Please lay out the winding for one tooth of a twelve-tooth servo motor stator. The voltage calculation asks for nine turns. Phase current is 7.7 A in block commutation (6.3 A rms), with 22 A for seconds.

From the shaft axis, along the tooth, the wire may lie between 19.2 and 26.6 mm. The tooth with its insulation is 5.1 mm wide; the stack is 72.1 mm long. At each end a half-round support of 2.6 mm radius starts 2.3 mm beyond the iron. Towards the shaft the tooth widens to a tip of 6.4 mm, which leaves a slot mouth of 3.2 mm.

The next teeth stand 30° to either side and get the same coil. A winding needle 2.2 mm across must still pass between two finished coils.

Both ends must come out at the rear and pass through a circuit board that lies from 10.5 to 12.1 mm behind the stack, to be soldered there. 60,000 a year.

The current sets the wire. Copper of 1.0 mm has 0.785 mm², so 6.3 A rms makes 8 A/mm². With enamel it takes a pitch of 1.1 mm.

Nine turns in one layer would need 9.9 mm, and only 7.4 mm are free. So six turns lie against the tooth, from 25.9 mm inward to 20.4 mm, and three more go on top. These lie in the grooves between the turns below, which keeps them in place and the coil flat. I put them towards the root, where the slot is wider. Two neighbouring coils then leave a lane of about 2.8 mm for the needle.

The wire is wound directly on the insulated tooth, turn by turn, since a closed coil that fits the tooth can't pass over its wider tip. It starts and ends at the rear. Both tails rise to 13 mm behind the stack, 0.9 mm proud of the board for soldering.

The part in FreeCAD (millimetres):

```python
"""Coil. Nine turns of enamelled wire, needle wound on the insulated tooth. Two coils leave a lane of 2.8 in their slot. Both tails are stripped"""

import math
import FreeCAD as App
import Part
from FreeCAD import Vector

STATOR_T, PACK_SHEETS, PACK_SEAM = 0.5, (78, 66), 0.1  # two bonded packs of sheets, and the glued seam between them
STACK_L = round(sum(PACK_SHEETS) * STATOR_T + PACK_SEAM, 1)  # held to within half a sheet
TOOTH_W = 4.6
LINER_T = 0.25
LINER_OVERHANG = 2
PLINTH_H = LINER_OVERHANG + 0.3
WIRE_D, WIRE_PITCH, FIRST_TURN = 1, 1.1, 25.9  # bare, over the enamel, and along the tooth
INNER_LAYER = TOOTH_W / 2 + LINER_T + WIRE_PITCH / 2
LAYER_PITCH = WIRE_PITCH * math.sin(math.radians(60))
LAYERS = ((6, 0, -1, 0, 0), (3, 3.5, 1, 1, 1))
TAIL_L = 13


def coil_runs():
    """The wire's straight runs beside a tooth that lies along x, in the order of winding: x, y, and z at the front and the rear end, from the foot of the half-round support at the front, 2.3 outside the iron."""
    runs = []
    for layer, (turns, first, way, gain, lift) in enumerate(LAYERS):
        for k in range(turns):
            runs += [(FIRST_TURN + (way * k + ahead - first) * WIRE_PITCH, side * (INNER_LAYER + layer * LAYER_PITCH), lift) for side, ahead in ((1, 0), (-1, gain))]
    ends = [TAIL_L - PLINTH_H, *[lift for _, _, lift in runs[2:]], TAIL_L - PLINTH_H]
    return [(x, y, -lift, STACK_L + 2 * PLINTH_H + end) for (x, y, lift), end in zip(runs, ends)]


runs = coil_runs()
wire = []
for k, (x, y, front, rear) in enumerate(runs):
    way = -1 if k % 2 == 0 else 1
    start, end = (rear, front) if way < 0 else (front, rear)
    p = Vector(x, y, end)
    wire.append(Part.LineSegment(Vector(x, y, start), p).toShape())
    if k + 1 < len(runs):
        q = Vector(runs[k + 1][0], runs[k + 1][1], end)
        top = (p + q) * 0.5 + Vector(0, 0, way * p.distanceToPoint(q) / 2)
        wire.append(Part.Arc(p, top, q).toShape())

section = Part.Wire([Part.Circle(Vector(runs[0][0], runs[0][1], runs[0][3]), Vector(0, 0, 1), WIRE_D / 2).toShape()])
coil = Part.Wire(wire).makePipeShell([section], True, False)

result = coil
Part.show(result)
```
